This middle section of a micro servo's case carries the drive; in mm, x runs from the case centre and z from the servo's underside. It meets the lower cover at z 4.6 (three lips, 0.4 wide, 0.6 high) and the upper at 15.8 (20.9 × 9.9 inside), passes a 23 × 12 opening and four 1 mm screws at 19.7 × 8.7, and presses on a flat lead of three 1.15 cores at the −x end, z 3.1. It holds a motor (x 6.1, 10 across, 8 over flats facing ±x, front face z 14.6, 4 mm boss), a 1.2 gear pin from z 12.7 up (x 0.5), a 4 × 2 bush from z 13.4 (x −5.5; 30 N sideways, 45 N down) and, under it, a 9 mm potentiometer from z 12.8 down, whose hooks catch at z 15.4; a 9.6 wheel turns above z 15.6 at x 0.5, shaft distances must hold within 0.03, and 100,000 are made yearly.

Three shafts that must keep their distances belong in one piece, so a single deck seats the motor, the pin and the bush. Shrinkage only 0.5% off the forecast would shift the 6 mm between pin and bush by 0.03, all that is allowed, so the mould is corrected after its trial shots. I mould it in PA6-GF30, stiff enough at thin sections, cored from below with 0.5° draft.

The deck is 0.8 mm thick, with its top at z 15.4. The bush sits in a 5.6 mm boss on a 0.6 mm ledge that takes the 45 N. The pin has a 2.6 mm boss, and a rib ties both bosses to the end wall. Round parts sit between flats, six for the bush and three each for pin and motor boss, which crush slightly and take up moulding scatter. The pin's flats give only 0.007 mm, because more would split its thin boss.

The motor's 10 mm width needs shallow recesses in the side walls, and a 5 mm deep pocket guides it in. Two windows let the potentiometer's hooks through. A 0.8 mm lip locates the upper cover and is broken where the wheel passes. A tongue at the −x end presses on the lead.

CAD program (CadQuery, mm):

```python
"""Middle case."""

import math
import cadquery as cq

LENGTH, WIDTH, CORNER = 22.5, 11.5, 1.0
Z_SEAM = 4.6
Z_COVER = 15.8
Z_RING = 25.9
DRAFT = 0.5
SEAM_EDGE = 0.1
X_OUT = -5.5
WALL, INNER_EDGE, PLAY, Z_DECK = 0.8, 0.25, 0.04, 15.4
LEAD_IN, SMALL_LEAD_IN, BREAK = 0.3, 0.15, 0.08  # the smaller ones where a wall is too thin for more
LIP_HIGH, LIP_WIDE, LIP_BREAK = 0.8, 0.6, 5.5
STEP_WIDE, STEP_HIGH, STEP_FROM, STEP_TO, END_STEP, ROOM_CORNER = 0.4, 0.6, -9.6, 4.2, 5.6, 0.4
WELL_D = 9.9
PIN_BOSS_D = 2.6
DECK_RIB = 0.8
POCKET_DEEP, POCKET_WALL, POCKET_CHEEK, POCKET_PLAY = 5.0, 1.2, 1.6, 0.08
CRUSH_D, X_SEAT_RIB = 0.8, -2.0
CRUSH, PIN_CRUSH = 0.04, 0.007  # ribs and flats in the moulded seats give way by this and take up their scatter; more would split the pin's bosses
SCREW_INSET = 1.4
SCREW_HOLE = 1.1
COLUMN_D = 2.2
SCREW_PITCH_X, SCREW_PITCH_Y = LENGTH - 2 * SCREW_INSET, WIDTH - 2 * SCREW_INSET
MOTOR_PINION, WHEEL_1 = (0.2, 9, 0.5, 0.9), (0.2, 47, -0.5, 1)
PINION, WHEEL = (0.3, 8, 0.5, 0.9), (0.3, 32, -0.5, 1)
X_PIN = X_OUT + PINION[0] * (PINION[1] + WHEEL[1]) / 2
X_MOTOR = X_PIN + WHEEL_1[0] * (MOTOR_PINION[1] + WHEEL_1[1]) / 2
CASE_GAP = 0.2
END_PLAY = 0.06
Z_WHEEL_1 = Z_DECK + CASE_GAP
PIN_D, PIN_LONG, PIN_ROOM = 1.2, 12, 0.4
Z_PIN = Z_RING - WALL - PIN_LONG - PIN_ROOM
BUSH_D = 4
BUSH_LONG = 2
BUSH_LEDGE = 0.6
Z_BUSH = Z_DECK - BUSH_LONG
MOTOR_D = 10
MOTOR_FLATS = 8
MOTOR_BOSS_D = 4
Z_MOTOR = Z_DECK - WALL
POT_WIDE = 9
POT_HIGH = 3.2
POT_COLLAR_D = 2.8
POT_FLOAT = 0.1
HOOK_WIDE = 2.4
HOOK_THICK = 0.6
HOOK_SLIT = 0.2
Y_HOOK = POT_WIDE / 2 - HOOK_THICK
Z_POT = Z_BUSH - BUSH_LEDGE
CORE_D = 1.15
Z_LEAD = 3.1
NOTCH_WIDE, NOTCH_HIGH = 3 * CORE_D + 0.15, CORE_D - 0.2  # the notch pinches the lead


def level(z, x=0.0):
    return cq.Workplane("XY", origin=(x, 0, z))


def drafted(height):
    """What a width gains over that height by the draft of both its walls."""
    return 2 * height * math.tan(math.radians(DRAFT))


def rounded(long, wide, corner):
    return cq.Sketch().rect(long, wide).vertices().fillet(corner)


def room_outline(grow=0.0):
    """The inside of the case walls."""
    return rounded(LENGTH - 2 * WALL + 2 * grow, WIDTH - 2 * WALL + 2 * grow, ROOM_CORNER)


def columns(z, high, grow=0.0):
    """The top cover's four screw columns, which run out into its corners."""
    return (
        level(z)
        .rarray(SCREW_PITCH_X + COLUMN_D, SCREW_PITCH_Y + COLUMN_D, 2, 2)
        .rect(2 * (COLUMN_D + grow), 2 * (COLUMN_D + grow))
        .extrude(high)
        .edges("|Z")
        .fillet(COLUMN_D / 2 + grow)
    )


def motor_outline(z, grow=0.0, x_to=None):
    """The motor's round with two flats, cut off at x_to from its axis if given."""
    r, x_from = MOTOR_D / 2 + grow, -MOTOR_FLATS / 2 - grow
    if x_to is None:
        x_to = -x_from
    x_mid = (x_from + x_to) / 2
    y_from, y_mid, y_to = (math.sqrt(r**2 - x**2) for x in (x_from, x_mid, x_to))
    return (
        level(z, X_MOTOR)
        .moveTo(x_from, -y_from)
        .threePointArc((x_mid, -y_mid), (x_to, -y_to))
        .lineTo(x_to, y_to)
        .threePointArc((x_mid, y_mid), (x_from, y_from))
        .close()
    )


def window_outline(z):
    """The deck's windows for the potentiometer's hooks."""
    inner, outer = Y_HOOK - PLAY / 2, WIDTH / 2 - WALL
    return (
        level(z, X_OUT + HOOK_WIDE / 2)
        .rarray(1, inner + outer, 1, 2)
        .rect(HOOK_WIDE + 2 * HOOK_SLIT, outer - inner)
    )


def crush_rib(long, draft=0.0):
    """A round rib that hangs from z = 0, with a lead-in at its lower end."""
    return (
        cq.Workplane("XY")
        .circle(CRUSH_D / 2)
        .extrude(-long, taper=draft)
        .faces("<Z")
        .edges()
        .chamfer(SMALL_LEAD_IN)
    )


def crush_hole(d, deep, flats, crush=CRUSH):
    """A seat for a round part of diameter d, rising from z = 0: a clear bore with flats that grip, and a lead-in at its mouth."""
    r = (d / 2 - crush) / math.cos(math.pi / flats)
    angles = [(2 * i + 1) * math.pi / flats for i in range(flats)]
    grip = cq.Workplane("XY").polyline([(r * math.cos(a), r * math.sin(a)) for a in angles]).close().extrude(deep)
    mouth = cq.Solid.makeCone(d / 2 - crush + LEAD_IN, d / 2 - crush - BREAK, LEAD_IN + BREAK)
    return cq.Workplane("XY").circle(d / 2 + PLAY).extrude(deep).intersect(grip).union(cq.Workplane(obj=mouth))


def middle_case_room():
    """The hollow of the middle case and the holes through it"""
    deep, z_mouth = Z_MOTOR - Z_SEAM, Z_MOTOR - POCKET_DEEP
    room = (
        level(Z_SEAM)
        .placeSketch(room_outline(drafted(deep) / 2))
        .extrude(deep, taper=DRAFT)
        .faces(">Z")
        .edges()
        .fillet(INNER_EDGE)
    )
    # The three lips of the lower seam, along both sides and the motor end
    side_steps = (
        level(Z_SEAM, (STEP_FROM + STEP_TO) / 2)
        .rarray(1, WIDTH - 2 * WALL + STEP_WIDE, 1, 2)
        .rect(STEP_TO - STEP_FROM + 2 * PLAY, STEP_WIDE + 2 * PLAY)
        .extrude(STEP_HIGH + 2 * PLAY)
    )
    end_step = (
        level(Z_SEAM, LENGTH / 2 - WALL + STEP_WIDE / 2)
        .rect(STEP_WIDE + 2 * PLAY, END_STEP + 2 * PLAY)
        .extrude(STEP_HIGH + 2 * PLAY)
    )
    room = room.union(side_steps).union(end_step)

    # The motor's pocket: a partition with two cheeks and a lead-in, and shallow recesses in the side walls
    x_cheek, slope = -MOTOR_FLATS / 2 + POCKET_CHEEK, drafted(POCKET_DEEP) / 2
    partition = cq.Solid.makeLoft(
        [
            motor_outline(z_mouth, POCKET_WALL - slope, x_cheek - slope).val(),
            motor_outline(Z_MOTOR, POCKET_WALL, x_cheek).val(),
        ]
    )
    lead_in = cq.Solid.makeLoft(
        [
            motor_outline(z_mouth, POCKET_PLAY + LEAD_IN).val(),
            motor_outline(z_mouth + 2 * LEAD_IN, POCKET_PLAY).val(),
        ]
    )
    pocket = motor_outline(Z_SEAM, POCKET_PLAY + drafted(deep) / 2).extrude(deep, taper=DRAFT)
    room = room.cut(cq.Workplane(obj=partition).cut(cq.Workplane(obj=lead_in))).union(pocket)

    # Bosses for the gear pin and the bush, tied to each other and to the end wall by a rib; the potentiometer bears on both boss and rib
    pin_boss = level(Z_MOTOR, X_PIN).circle(PIN_BOSS_D / 2).extrude(-(Z_MOTOR - Z_PIN + WALL))
    rib = level(Z_POT, -LENGTH / 2).box(
        X_PIN + LENGTH / 2, DECK_RIB, Z_MOTOR - Z_POT, centered=(False, True, False)
    )
    bush_boss = level(Z_POT, X_OUT).circle(BUSH_D / 2 + WALL).extrude(Z_MOTOR - Z_POT)
    collar = (POT_COLLAR_D + POT_FLOAT) / 2
    collar_mouth = cq.Solid.makeCone(collar + LEAD_IN, collar, LEAD_IN, cq.Vector(X_OUT, 0, Z_POT))
    room = (
        room.cut(pin_boss)
        .cut(rib)
        .cut(bush_boss)
        .union(level(Z_POT, X_OUT).circle(collar).extrude(BUSH_LEDGE))
        .union(cq.Workplane(obj=collar_mouth))
    )

    # Two windows take the potentiometer's hooks, and two crush ribs on its flat sides keep it from turning
    room = room.union(window_outline(Z_MOTOR - INNER_EDGE).extrude(INNER_EDGE + WALL))
    y_rib = (POT_WIDE + CRUSH_D - 2 * CRUSH - drafted(Z_MOTOR - Z_POT)) / 2
    for y in (-y_rib, y_rib):
        room = room.cut(crush_rib(Z_MOTOR - Z_POT + POT_HIGH / 2, DRAFT).translate((X_SEAT_RIB, y, Z_MOTOR)))

    # The motor's boss is centred between three flats
    room = room.union(crush_hole(MOTOR_BOSS_D, WALL, 3).translate((X_MOTOR, 0, Z_MOTOR)))

    # Screw holes, with funnels in the room's corners
    r = SCREW_HOLE / 2
    screw_holes = (
        cq.Workplane("XZ", origin=(SCREW_PITCH_X / 2, SCREW_PITCH_Y / 2, Z_MOTOR))
        .polyline(
            [
                (0, -INNER_EDGE),
                (r + LEAD_IN, -INNER_EDGE),
                (r + LEAD_IN, 0),
                (r, LEAD_IN),
                (r, Z_COVER - Z_MOTOR),
                (0, Z_COVER - Z_MOTOR),
            ]
        )
        .close()
        .revolve(360, (0, 0, 0), (0, 1, 0))
        .mirror("YZ", union=True)
        .mirror("XZ", union=True)
        .intersect(level(Z_SEAM).placeSketch(room_outline(-PLAY / 2)).extrude(Z_COVER - Z_SEAM))
    )
    return room.union(screw_holes)


spread = drafted(Z_COVER - Z_SEAM) / 2
case = (
    level(Z_SEAM)
    .placeSketch(rounded(LENGTH + spread, WIDTH + spread, CORNER + spread / 2))
    .extrude(Z_COVER - Z_SEAM, taper=DRAFT)
    .faces(">Z")
    .edges()
    .fillet(SEAM_EDGE)
)

# Lip that locates the top cover, with a lead-in, broken at wheel 1
lip = (
    level(Z_COVER)
    .placeSketch(room_outline(-PLAY))
    .extrude(LIP_HIGH)
    .cut(columns(Z_COVER, LIP_HIGH, PLAY))
    .faces(">Z")
    .edges()
    .chamfer(LEAD_IN)
    .cut(level(Z_COVER, X_PIN).rect(LIP_BREAK, WIDTH).extrude(LIP_HIGH))
)
case = case.union(lip)

# The gear deck is sunk inside the lip, with room for wheel 1 and the hooks
sunk = Z_COVER + LIP_HIGH - Z_DECK
deck = (
    level(Z_DECK)
    .placeSketch(room_outline(-PLAY - LIP_WIDE))
    .extrude(sunk)
    .cut(columns(Z_DECK, sunk, PLAY + LIP_WIDE))
    .union(level(Z_DECK, X_PIN).circle(WELL_D / 2).extrude(sunk))
    .union(window_outline(Z_DECK).extrude(sunk))
)
case = case.cut(deck)

# Thrust pad under gear 1, and the seats of pin and bush
z_pad = Z_WHEEL_1 - END_PLAY
pin_seat = crush_hole(PIN_D, z_pad - Z_PIN, 3, PIN_CRUSH).rotate((0, 0, 0), (1, 0, 0), 180)
bush_seat = crush_hole(BUSH_D, BUSH_LONG, 6).rotate((0, 0, 0), (1, 0, 0), 180)
case = (
    case.union(level(Z_DECK, X_PIN).circle(PIN_BOSS_D / 2).extrude(z_pad - Z_DECK))
    .cut(middle_case_room())
    .cut(pin_seat.translate((X_PIN, 0, z_pad)))
    .cut(bush_seat.translate((X_OUT, 0, Z_DECK)))
)

# Tongue that pinches the lead in the bottom cover's notch
tongue = (
    level(Z_SEAM, (WALL - LENGTH - spread) / 2)
    .rect(WALL, NOTCH_WIDE - 2 * PLAY)
    .extrude(-(Z_SEAM - Z_LEAD - NOTCH_HIGH / 2))
    .faces("<Z")
    .edges("|X")
    .chamfer(SMALL_LEAD_IN)
)

result = case.union(tongue)
```
